This part carries a track's drive sprocket on its shaft and gives the shaft seal a surface to run on.

All distances are from the outer face of the shaft's outboard bearing, going outward.
- Shaft: 35 mm, ending at 57 mm, with a 10 × 8 × 50 key centred at 29 mm. The key's top is 20.5 mm from the axis. A screwed washer clamps the part against the bearing's inner ring, which is 40 mm in the bore and about 53 mm outside (6208).
- Seal: 55 mm bore, 80 outside, from 5 to 13 mm. The fixed housing ends at 14 mm.
- Sprocket: a 15 mm plate whose inner face stands at 32.5 mm. It has a 60 mm bore and six 11 mm holes on a circle of 88 mm.
- Load: 250 N m peak in both directions and 3.8 kN across the axis at the sprocket.
- Mud, water and abrasive powder.

The yearly need is 100.

Everything here is concentric, so the hub is turned from C45 bar, drilled and tapped, and then broached for the key.

From the bearing outward, a 50 mm nose touches the inner ring, a 55 mm land carries the seal, and a 112 mm flange takes the sprocket. The flange starts 3 mm beyond the housing. It is 15.5 mm thick, so the six M10 threads go right through it at one and a half diameters. Beyond it a 59.7 mm spigot centres the plate.

Left as turned, the seal's land would be too soft: C45 has about 200 HB, and amid abrasive powder a seal needs at least 55 HRC, or its lip soon wears a groove and leaks. So after broaching, the land is induction-hardened to 55 to 58 HRC, then plunge-ground to Ra 0.2 to 0.8 µm and kept free of paint. The hard skin is 1 to 1.5 mm deep, and the keyway leaves 6 mm of wall there.

The hub ends at 58 mm, 1 mm past the shaft, so the washer clamps the hub and not the shaft's end. At 250 N m the key pushes with 250 / 0.0175 = 14.3 kN. On about 3 mm of height and 40 mm of straight length that is 119 MPa, which C45 bears. The keyway is 20.8 mm from the axis, so the key never binds at its top. It runs under the seal from end to end, and if only bare metal faces closed it, water could get round the seal. So the washer and its screw's head are fitted with flange sealant under them.

The model, in build123d:

```python
"""Sprocket hub. z runs outward along the shaft; the bearing's outer face, from which the brief measures, is at z = 50."""

import math
from typing import NamedTuple
from build123d import *

class Bore(NamedTuple):
    """A drilled hole; with a pitch, a tapped one. depth is the length at full diameter."""

    at: tuple
    along: tuple
    d: float
    depth: float
    pitch: float = 0
    through: bool = False


COARSE = {3: 0.5, 4: 0.7, 5: 0.8, 6: 1, 8: 1.25, 10: 1.5, 12: 1.75, 16: 2}
DOWN = (0, 0, -1)


def polar(r, angle):
    return r * math.cos(math.radians(angle)), r * math.sin(math.radians(angle))


def circle_of(r, count, first=0):
    return [polar(r, first + k * 360 / count) for k in range(count)]


def tapped(points, z, along, d, depth, through=False, pitch=None):
    return [Bore((x, y, z), along, d, depth, pitch or COARSE[d], through) for x, y in points]


HULL_HALF = 250
TRACK_Y = 340
SPROCKET_T = 15
SPROCKET_BOLTS = circle_of(44, 6)
SPROCKET_Z = TRACK_Y - HULL_HALF - SPROCKET_T / 2
HUB_END = 108  # the end washer and its screw's head are fitted on flange sealant, as the keyway passes under the seal
KEY_W = 10
KEY_TOP = 20.8
# The seal's land, 55 across: induction-hardened to 55 to 58 HRC, plunge-ground to Ra 0.2 to 0.8, no paint
HUB_OUT = [(50, 50, 52), (55, 52, 67), (112, 67, SPROCKET_Z), (59.7, SPROCKET_Z, HUB_END)]
HUB_HOLES = tapped(SPROCKET_BOLTS, SPROCKET_Z, DOWN, 10, SPROCKET_Z - 67, True)


def rounded(corners):
    """A polygon of corners (x, y) or (x, y, radius)."""
    points, runs = [Vector(c[0], c[1]) for c in corners], []
    for k, corner in enumerate(corners):
        p = points[k]
        if len(corner) == 2:
            runs.append((p,))
            continue
        a, b = (points[k - 1] - p).normalized(), (points[(k + 1) % len(points)] - p).normalized()
        half, r = math.acos(a.dot(b)) / 2, corner[2]
        runs.append((p + a * (r / math.tan(half)), p + (a + b).normalized() * (r / math.sin(half) - r), p + b * (r / math.tan(half))))
    edges = []
    for run, following in zip(runs, runs[1:] + runs[:1]):
        edges += [Edge.make_three_point_arc(*run)] if len(run) == 3 else []
        edges.append(Edge.make_line(run[-1], following[0]))
    face = Face(Wire(edges))
    return face if face.normal_at().Z > 0 else -face


def flank(steps, sign, edge, walls):
    """One side of a turned section, with a chamfer on each corner that looks toward an end."""
    points = []
    for step in steps:
        points += [p for p in ((step[0] / 2, step[1]), ((step[3] if len(step) > 3 else step[0]) / 2, step[2])) if p not in points]
    ends = [(points[0][0] - sign * walls[0], points[0][1]), *points, (points[-1][0] - sign * walls[1], points[-1][1])]
    out = []
    for k, (before, (r, z), after) in enumerate(zip(ends, points, ends[2:])):
        c = min(edge, 0.35 * math.dist(before, (r, z)), 0.35 * math.dist(after, (r, z)))
        if c > 0.2 and before[1] == z and after[0] == r and all(sign * (r - p[0]) > 0 for p in points[:k]):
            out += [(r - sign * c, z), (r, z + c)]
        elif c > 0.2 and after[1] == z and before[0] == r and all(sign * (r - p[0]) > 0 for p in points[k + 1:]):
            out += [(r, z - c), (r - sign * c, z)]
        else:
            out.append((r, z))
    return out


def turned(outside, inside=0, edge=0.6):
    """The half section of a turned piece. inside: its steps, or one bore right through."""
    low, high = outside[0][1], outside[-1][2]
    if not inside:
        return Plane.XZ * rounded([(0, low), *flank(outside, 1, edge, (9, 9)), (0, high)])
    inside = inside if isinstance(inside, list) else [(inside, low, high)]
    last = lambda steps: steps[-1][3] if len(steps[-1]) > 3 else steps[-1][0]
    walls = (outside[0][0] - inside[0][0]) / 2, (last(outside) - last(inside)) / 2
    floor = [(0, high), (0, inside[-1][2])] if inside[-1][2] < high else []
    return Plane.XZ * rounded(flank(outside, 1, edge, walls) + floor + flank(inside, -1, edge, (walls[0], 0 if floor else walls[1]))[::-1])


def bore(holes):
    """Cuts drilled and tapped holes from the piece in hand; blind ones end in the drill's point."""
    tools = []
    for h in holes:
        core, deep = (h.d - h.pitch) / 2, h.depth + 3 * h.pitch
        end = [(0, h.depth)] if h.through else [(core, h.depth), (core, deep)] * bool(h.pitch) + [(0, deep + 0.6 * core)]
        tools.append(Plane(h.at, z_dir=h.along) * Solid.revolve(Plane.XZ * rounded([(0, 0), (h.d / 2, 0), (h.d / 2, h.depth), *end]), 360, Axis.Z))
    if tools:
        add(tools, mode=Mode.SUBTRACT)


with BuildPart() as hub:
    revolve(turned(HUB_OUT, 35, 0.8), Axis.Z)
    Box(KEY_TOP, KEY_W, HUB_END, align=(Align.MIN, Align.CENTER, Align.MIN), mode=Mode.SUBTRACT)
    bore(HUB_HOLES)

result = hub.part
```
